On top of the robot's rear upright sits the emergency stop button, and people hit it with a flat hand: 200 N. Design the cap that holds it.

Datum: the upright's top end, middle of its flat inner face; heights up, depths towards the rear. The upright is 240 mm wide. Its outer side is part of a 240 mm radius, 40 mm deep in the middle. It is hollow, with a 5.5 mm web at the flat face and a 2.8 mm outer wall. Two M4 screws come through the web 12 mm below the top, 30 mm to each side.

The button needs a 16.2 mm hole, 19 mm deep from the face and 66 mm up, and reaches 34 mm down inside, where its body is 20 mm square. A 1.9 mm sheet covers the flat side up to the cap's top, 66 mm up, where its corners are rounded by 20 mm. A hatch, 100 x 46 mm, closes a window in this sheet at a height of 37 mm; its M3 screws sit at ±41 mm, 22 and 52 mm up, and at 0, 22 mm up, and seat 1.1 mm deep. 2,000 a year, in full view.

The cap continues the upright's curved outside, which a moulding in ABS gives directly. Its wall is 2.8 mm, like the upright's, so the two meet edge to edge. It draws towards the rear; only the button's hole lies across that and needs a slide.

A 200 N blow should not hang on two small screws. Two ribs, 17 mm to each side of the middle, run from the roof under the button down to the upright's end, and the cap's back wall stands on the upright's outer wall. The blow thus goes down in compression. The button's body and wiring have room between the two ribs.

Two tongues reach 20 mm into the upright and hold brass M4 inserts behind its web. A thin rib ties each to the cap's back and roof, for a glancing blow would otherwise bend it off. Five more bosses take M3 inserts for the hatch. The outer edge is rounded by 2 mm.

The part in CadQuery (millimetres):

```python
"""Rear cap, in the robot's coordinates: the brief's datum lies at (0, 200, 952), z runs up and y to the rear."""

from math import radians, sqrt, tan
import cadquery as cq

SHEET_T = 1.9
WALL = 3
DRAFT = 0.6  # degrees
TAPER = tan(radians(DRAFT))
UP = (0, 0, 1)
AFT = (0, 1, 0)
SIDES = (1, -1)


def four(x, y):
    """The corners of a centred rectangle."""
    return [(x, y), (-x, y), (-x, -y), (x, -y)]


BASE_R = 240
COLUMN_W, COLUMN_Y = 240, 200  # the upright's width, and its flat inner side; its outer side has the radius BASE_R
COLUMN_WALL = 2.8
COLUMN_WEB = 5.5
COVER_Y = COLUMN_Y - SHEET_T
REAR_TOP = 1018
CAP_Z = 952
CAP_R = 20
CAP_BLEND = 2
CAP_SCREWS = [(-30, CAP_Z - 12), (30, CAP_Z - 12)]
HATCH_Z = 989
HATCH_SCREWS = [(x, HATCH_Z + z) for x, z in (*four(41, 15), (0, -15))]
STOP_Y, STOP_HOLE = 219, 16.2
STOP = cq.Vector(0, STOP_Y, REAR_TOP - TAPER * (STOP_Y - COLUMN_Y))  # on the cap's drafted top
STOP_RIB_X, STOP_RIB = 17, 1.9  # two ribs lead a blow on the button down to the column
CAP_TIE, CAP_TIE_GAP = 1.2, 0.5  # a rib ties each screw boss of the cap to its back and roof: its free edge, and that edge's gap to the column's web
LEG_Y = COLUMN_Y + COLUMN_WEB


def peg(at, way, d, length, draft=DRAFT):
    """A drafted boss or core pin, d across at its start; it widens along its way, or narrows if the draft is negative."""
    end_r = d / 2 + length * tan(radians(draft))
    return cq.Workplane(obj=cq.Solid.makeCone(d / 2, end_r, length, cq.Vector(at), cq.Vector(way)))


def drum(r):
    """A round column about the robot's axis, taller than the cap."""
    return cq.Workplane("XY").circle(r).extrude(2 * REAR_TOP)


def rib(x, y, z, width, length):
    """An upright rib from z into the roof; it is width across at y and widens to the rear."""
    near, far = width / 2, width / 2 + length * TAPER
    return (
        cq.Workplane("XY", origin=(x, y, z))
        .polyline([(-near, 0), (near, 0), (far, length), (-far, length)])
        .close()
        .extrude(REAR_TOP - COLUMN_WALL / 2 - z)
    )


def on_circle(x, r=BASE_R):
    return sqrt(r * r - x * x)


def cap_section(inset, bottom):
    """The cap's upright section, with rounded upper corners."""
    top = REAR_TOP - inset
    return (
        cq.Sketch()
        .push([(0, (top + bottom) / 2)])
        .rect(COLUMN_W - 2 * inset, top - bottom)
        .reset()
        .vertices(">Y")
        .fillet(CAP_R - inset)
    )


def cap_body(inset=0, bottom=CAP_Z):
    depth = BASE_R + 1 - COLUMN_Y
    return (
        cq.Workplane("XZ", origin=(0, COLUMN_Y, 0))
        .placeSketch(
            cap_section(inset, bottom),
            cap_section(inset + depth * TAPER, bottom).moved(cq.Location((0, 0, -depth))),
        )
        .loft()
        .intersect(drum(BASE_R - inset))
    )


def stop_seat():
    """The panel hole for a 16 mm stop button."""
    return peg(STOP - cq.Vector(0, 0, COLUMN_WALL + 0.3), UP, STOP_HOLE, 40)


inner = BASE_R - COLUMN_WALL
hatch = [(x, COVER_Y + WALL, z) for x, z in HATCH_SCREWS]
tongues = [(x, LEG_Y, z) for x, z in CAP_SCREWS]

cap = cap_body().faces(">Y").edges("not <Z").fillet(CAP_BLEND)
cap = cap.cut(cap_body(COLUMN_WALL, CAP_Z - 1))

for at in hatch:  # bosses for brass inserts
    cap = cap.union(peg(at, AFT, 7.5, 40, 0.5).intersect(drum(BASE_R - 1.5)))
for s in SIDES:
    stop_rib = rib(s * STOP_RIB_X, COVER_Y + WALL, CAP_Z, STOP_RIB - 2 * TAPER * (inner - COLUMN_Y), BASE_R - COLUMN_Y)
    cap = cap.union(stop_rib.intersect(drum(BASE_R - 1.5)))

tongue_space = (
    cq.Workplane("XZ")
    .polyline([(0, CAP_Z - 32), (inner - 0.2, CAP_Z - 32), (inner - 0.2, CAP_Z), (inner + 1, CAP_Z), (inner + 1, REAR_TOP), (0, REAR_TOP)])
    .close()
    .revolve(360, (0, 0, 0), (0, 1, 0))
)
for x, y, z in tongues:  # these reach down into the column
    tongue = (
        cq.Workplane("XY", origin=(x, COLUMN_Y, z - 8))
        .box(18, 50, CAP_Z + 5 - (z - 8), centered=(True, False, False))
        .edges("|Y")
        .edges("<Z")
        .fillet(4)
        .cut(drum(inner - 1.7))
        .union(peg((x, y, z), AFT, 9.5, 40, 0.5))
        .union(rib(x, y + CAP_TIE_GAP, z, CAP_TIE, BASE_R - y))
        .intersect(tongue_space)
    )
    cap = cap.union(tongue)

for places, d in ((hatch, 4), (tongues, 5)):
    for x, y, z in places:
        cap = cap.cut(peg((x, y, z), AFT, d, on_circle(abs(x) + d / 2, inner - 1) - y, -0.55))
cap = cap.cut(stop_seat())

result = cap
```
